Packs run on a belt between two upright clear panes, and the top needs a lid that one person can lift off to clear a jam. The panes are 6 mm thick and 202 mm apart inside. Their top edges slope up at 14.7° over 877 mm; at each end a notch 29 mm long and 10 deep gives the lid its seat. At the lower end the lid's top is 252 mm above the belt.

Measured along the slope from the lower end, and square down from the lid's top, two M6 hand knobs come through each pane at 119 and 59, and at 699 and 56. A coded safety tag, held by two M4 screws 24 apart across the lid, hangs under it 24 mm from the upper end. Food hall, wiped down. We build 20 a year.

Lifting it by hand sets the weight, so it is a single 3 mm sheet of 304, about 5 kg, laser-cut and folded. Bare fingers lift it, so a brush deburrer breaks all its edges by 0.3 mm before the folding; the model shows them square. It needs no paint and no tooling.

Four ears, 25 mm long and 214 over both sides, lie in the notches across the full thickness of the panes. They carry the lid and stop it from sliding down the slope. Between them the long edges fold down 20 mm, which stiffens the sheet. Folded to 202 mm over their outsides, the same as the gap between the panes, the flanges would leave the lid no play, and it would bind as it is lifted. So the folded width is 201, which leaves 0.5 a side; the ears stay at 214, and the knobs draw the panes up to the lid.

The knobs sit far lower than that edge, so at each one the flange grows a tab 28 mm wide, with a 9 mm hole for an M6 rivet nut; 3 mm of sheet is too thin for the thread. Two slots of 100 x 20 serve as grips. The lower one is about 300 mm above the belt, well over the 120 that a finger slot of this width asks. Two 4.5 mm holes take the tag.

The model, in OpenSCAD:

```openscad
// Feed lid.

$fn = 96;
eps = 0.01;

SIDES = [-1, 1];
CLEAR = 4.5;  // ISO 273 clearance hole for M4
RIVET_HOLE = 9;
PANE_T = 6;
LID_T = 3;
LID_LIP = 20;
LID_EAR = 25;
LID_RELIEF = 4;
LID_PLAY = 0.5;  // between each flange and its pane, so that the lid lifts out freely
LID_GRIP = [100, 20];
LID_TAG_AT = 24;
FEED_HALF = 95;
FEED_T = 6;
FEED_LID = [[-2700, 1312], [-1852, 1534]];
FEED_KNOBS = [[-2570, 1285], [-2010, 1435]];
TAG_SCREWS = [for (s = SIDES) [0, s * 12]];

width = 2 * (FEED_HALF + FEED_T);
grips = [200, 680];

length = norm(FEED_LID[1] - FEED_LID[0]);
way = (FEED_LID[1] - FEED_LID[0]) / length;
half = width / 2 - LID_PLAY - 2 * LID_T;
back = 2 * LID_T;
// Each tab's place along the lid and its hole's depth below the bend
tabs = [for (k = FEED_KNOBS) [(k - FEED_LID[0]) * way, cross(k - FEED_LID[0], way) - back]];
first = LID_EAR + LID_RELIEF;
last = length - LID_EAR - LID_RELIEF;

// Along a lid from its first end.
tag_place = FEED_LID[0][1] > FEED_LID[1][1] ? LID_TAG_AT : length - LID_TAG_AT;

function arc(r, from, to, steps = 24) =
    [for (i = [0:steps]) let (a = from + (to - from) * i / steps) r * [cos(a), sin(a)]];

module rounded(size, r) {
    offset(r) square([size[0] - 2 * r, size[1] - 2 * r], center = true);
}

module sheet() {
    translate([0, 0, -LID_T])
    difference() {
        linear_extrude(LID_T) {
            translate([LID_EAR / 2, -half]) square([length - LID_EAR, 2 * half]);
            for (x = [LID_EAR / 2, length - LID_EAR / 2])
                translate([x, 0]) rounded([LID_EAR, width + 2 * PANE_T], 3);
        }
        translate([0, 0, -eps]) linear_extrude(LID_T + 2 * eps) {
            for (p = TAG_SCREWS)
                translate([tag_place + p[0], p[1]]) circle(d = CLEAR);
            for (at = grips)
                translate([at, 0]) rounded([LID_GRIP[1], LID_GRIP[0]], 9);
        }
    }
}

// The bend and the lip below it, rooted in the sheet.
module lip() {
    translate([first, 0, 0]) rotate([90, 0, 90]) linear_extrude(last - first)
        translate([half, -back]) polygon(concat(
            [[-LID_T, back]],
            arc(2 * LID_T, 90, 0),
            [[2 * LID_T, back - LID_LIP], [LID_T, back - LID_LIP]],
            arc(LID_T, 0, 90),
            [[-LID_T, LID_T]]
        ));
}

module tab(at, deep) {
    translate([at, half + back, -back]) rotate([90, 0, 0]) linear_extrude(LID_T)
        difference() {
            hull() {
                translate([-14, back - LID_LIP]) square([28, LID_LIP - back]);
                for (s = SIDES) translate([s * 4, -deep - 4]) circle(10);
            }
            translate([0, -deep]) circle(d = RIVET_HOLE);
        }
}

union() {
    sheet();
    for (m = [0, 1]) mirror([0, m, 0]) {
        lip();
        for (t = tabs) tab(t[0], t[1]);
    }
}
```
